- A lever that draws a lock's latch swings on this pivot, which travels with the deadbolt.
- It is fixed in a 2.28 thick steel plate with a 3.6 hole, countersunk at 90° to 5.2 on the far side.
- On that far side a tumbler slides 0.16 from the plate, so nothing may stand out there.
- The lever lies on the near side: 2.28 thick, 5.3 hole, swinging 14.5° with about 0.15 play on each face.
- A forced key loads the pivot sideways with about 270 N through the lever.
- The lever's return spring, 7.5 inside diameter and 3.2 long, needs a core to sit on below the lever.
- The case floor is 6.95 from the plate's near face.
- Needed: 60,000 a year.

Pivot, lever retainer and spring core can be one headed pin. It is C10C, cold headed, zinc plated and set into the plate.

- **Shank:** 5 mm across and 2.58 long, which gives the lever 0.15 on each face and 0.15 round its hole.
- **Head:** 7 mm across, so it keeps the lever on and leaves 0.25 all round inside the spring. At 3.6 high it is longer than the coil and ends 0.77 above the floor.
- **Fixed end:** 3.5 mm, spread into the countersink and flush, because the tumbler passes just 0.16 away.

The load acts at the lever's middle, 1.3 from the plate. Bending at the fixed end is 270 × 1.3 / 4.2 = 84 MPa, modest for this steel. The 5 mm shoulder seats on the plate and sets the lever's play without any gauge.

The part in FreeCAD (millimetres):

```python
"""Pivot rivet. Set flush in the rear tail plate's countersink."""

import FreeCAD as App
import Part
from FreeCAD import Vector

PLAY = 0.15
TAIL_T = 2.28
RIVET_D = 5
RIVET_END = 3.5
LEVER_T = 2.28
PIVOT_HEAD, PIVOT_HEAD_H, PIVOT_SINK = 7, 3.6, 5.2  # the lever's spring is coiled round this head
PIVOT_L = LEVER_T + 2 * PLAY
PIVOT_PROFILE = [(0, -PIVOT_L - PIVOT_HEAD_H), (PIVOT_HEAD / 2, -PIVOT_L - PIVOT_HEAD_H), (PIVOT_HEAD / 2, -PIVOT_L),
                 (RIVET_D / 2, -PIVOT_L), (RIVET_D / 2, 0), (RIVET_END / 2, 0)]
profile = [*PIVOT_PROFILE, (RIVET_END / 2, TAIL_T - (PIVOT_SINK - RIVET_END) / 2), (PIVOT_SINK / 2, TAIL_T), (0, TAIL_T)]

wire = Part.makePolygon([Vector(x, 0, z) for x, z in [*profile, profile[0]]])
result = Part.Face(wire).revolve(Vector(0, 0, 0), Vector(0, 0, 1), 360)
Part.show(result)
```
